At the front of a robot welding torch, one small piece must join the copper neck to the contact tip, pass the wire and let out the shielding gas. Current is 350 A at 60 % duty.

Datum is the neck's end face, 16 mm across, with an M12 thread 17 mm deep. The contact tip has an M6 thread; its shoulder seats at +31 mm and its tail reaches back to +23. A wire liner, 3.5 mm in diameter, comes through the neck and ends in the tip's funnel at +23.25; it must be centred there. Gas arrives round the liner and has to leave sideways, ahead of +13, into a nozzle of 21 mm bore.

A ceramic bush, 14.1 mm in bore and 12.5 long, has to sit loosely between the neck's face and this piece. Fitters change the piece with a spanner. We need 1,000 a year for new torches.

Brass C360 conducts well enough over this short length, cuts cleanly and does not seize in a copper thread. All the main forms are round, so it is turned from bar.

The M12 thread is followed by a 9.6 mm relief, so the 14 mm shoulder pulls up hard on the neck's face and passes current there as well as through the thread. The 14 mm stem is 13 mm long, which gives the ceramic bush 0.5 mm of end play and keeps it from being crushed.

A 16 mm collar retains the bush and has flats 15 mm apart for the spanner. The bore is 6.5 mm, leaving a ring of 24 mm² round the liner for gas. A 2.5 mm cross hole at 15.8 mm makes two outlets. Just ahead of it the bore narrows to 3.7 mm, which centres the liner and turns the gas outwards.

The 11 mm front end holds the M6 thread and ends at the tip's seat.

CAD program (CadQuery, mm):

```python
"""Tip holder."""

import cadquery as cq

# (diameter, level)
HOLDER_OUTSIDE = [(10, -15), (12, -14), (12, -3), (9.6, -3), (9.6, 0), (14, 0), (14, 13), (16, 13), (16, 18.5), (11, 18.5), (11, 31)]  # its shoulder bears on the neck's copper
HOLDER_INSIDE = [(6.5, -15), (6.5, 17.5), (3.7, 18), (3.7, 19.5), (5, 19.75), (5, 21.5), (6, 21.5), (6, 31)]  # its throat centres the liner

profile = [(d / 2, z) for d, z in HOLDER_OUTSIDE + HOLDER_INSIDE[::-1]]
piece = cq.Workplane("YZ").polyline(profile).close().revolve(360, (0, 0, 0), (0, 1, 0))

# spanner flats
flats = (
    cq.Workplane("XY", origin=(0, 0, 12.5))
    .pushPoints([(0, -12.5), (0, 12.5)])
    .rect(26, 10)
    .extrude(6)
)

# gas holes
gas_holes = cq.Workplane("YZ", origin=(0, 0, 15.8)).circle(2.5 / 2).extrude(10, both=True)

result = piece.cut(flats).cut(gas_holes)
```
